Between the two spring discs of a shaft coupling we need a link that carries torque but no voltage. One disc is live at 3 kV peak, 13.56 MHz; the other is earthed.

Datum: the shaft axis, midway between the discs.

- The discs' facing sides are 10.5 mm apart.
- Each disc is fastened to this part by two M3 screws, 26 mm apart, that reach 3.3 mm into it. Both pairs lie on the same line.
- Away from the screws the discs must be free to flex.
- On the line at 90°, other screw heads reach inward to 10.15 mm from the axis. Stay within 9 mm there.
- Torque: 0.6 N m, reversing, at 300 rpm.
- Air up to 125 °C.
- Yearly quantity: 2,000.

Heat, high voltage and a reversing load together suit PEEK, and 2,000 a year with pockets on both sides suits injection moulding. M3 threads cut in plastic would wear, so each end of the bar has two 4 mm holes for pressed-in threaded inserts.

The holes are 4 mm deep and leave a 2.5 mm web between opposite inserts. That web sees at most 3 / 2.5 = 1.2 kV/mm. Each screw carries only 0.6 / 0.026 = 23 N.

The part is a round-ended bar, 8 mm wide, well inside the neighbouring screw heads. Only the 7 mm bosses at its ends reach the full height of 10.5 mm. The rest is 0.8 mm lower on each face, so the discs can flex. A pocket of 19 by 3.4 mm in each face cores out the middle down to the same 2.5 mm web, which keeps thick sections from sinking. The sides have 1° of draft from the mid-plane.

CAD program (build123d, mm):

```python
"""Spacer."""

from build123d import *

DRAFT = 1
COUPLING_PCD = 26
LOBE_D = 7
SPACER_W, SPACER_H, SPACER_RELIEF = 8, 10.5, 0.8
SPACER_WEB, POCKET_L, POCKET_W = 2.5, 19, 3.4
INSERT_D = 4
UP = (Align.CENTER, Align.CENTER, Align.MIN)


def boss(d, z0, z1, mode=Mode.ADD):
    """A round feature between two heights."""
    with Locations((0, 0, z0)):
        Cylinder(d / 2, z1 - z0, align=UP, mode=mode)


def bore(d, z0, z1):
    boss(d, z0, z1, Mode.SUBTRACT)


seat = SPACER_H / 2
with BuildPart() as p:
    with BuildSketch():
        SlotCenterToCenter(COUPLING_PCD, SPACER_W)
    extrude(amount=seat - SPACER_RELIEF, taper=DRAFT)
    with BuildSketch(Plane.XY.offset(seat)):
        SlotOverall(POCKET_L, POCKET_W)
    extrude(amount=SPACER_WEB / 2 - seat, taper=DRAFT, mode=Mode.SUBTRACT)
    with GridLocations(COUPLING_PCD, 0, 2, 1):
        boss(LOBE_D, 0, seat)
        bore(INSERT_D, SPACER_WEB / 2, seat)  # the web insulates the two inserts
    mirror(about=Plane.XY)

result = p.part
```
